On the end of a motor shaft this piece keeps a pinion from climbing off, in a grease-filled housing of a log grapple; 200 a year are wanted. The pinion has a 25 mm bore, a keyway reaching 15.8 mm from the axis and a tooth root circle of 52.4, and its end face stands 1 mm above the shaft's end, which has an M8 thread 18 deep. The teeth are straight and give no steady end thrust, but the housing's lid lies 9 mm above the pinion's face, and from 17 mm off the axis its wall comes down to 8.

The piece must bridge the bore and keyway, press on the pinion rather than on the shaft, and stay under the housing's wall. At 36 mm across it reaches 2.2 mm beyond the keyway and stays well inside the tooth roots.

An M8 cap screw's head is itself 8 mm high and would not fit under the lid on top of a washer, so the head is sunk. The washer is 6 mm thick: the countersink for an M8 screw takes 4.5 of that and leaves a short straight hole below. The wall then clears it by 2 mm. An M8 × 20 screw still has 13 mm of thread in the shaft.

It is a plain round piece, turned from C45 bar in one go with its countersink, and blackened, since it lives in grease.

The model, in build123d:

```python
"""Pinion washer."""

from build123d import *

LEAD = 1  # chamfer of the outer edge, on the countersunk side
END_WASHER_D, END_WASHER_T, END_SCREW = 36, 6, (8, 20)
CLEAR = {8: 9, 10: 11, 12: 13.5, 14: 15.5, 16: 17.5}
SUNK_HEAD = 2.24  # of an ISO 10642 screw, in diameters


def turned(*points):
    """A solid of revolution about Z through (diameter, z) points."""
    with BuildPart() as part:
        with BuildSketch(Plane.XZ):
            with BuildLine():
                Polyline(*[(d / 2, z) for d, z in points], close=True)
            make_face()
        revolve(axis=Axis.Z)
    return part.part


d = END_WASHER_D
thickness = END_WASHER_T
screw = END_SCREW[0]

head = SUNK_HEAD * screw

result = turned((CLEAR[screw], 0), (d, 0), (d, thickness - LEAD), (d - 2 * LEAD, thickness), (head, thickness), (CLEAR[screw], thickness - (head - CLEAR[screw]) / 2))
```
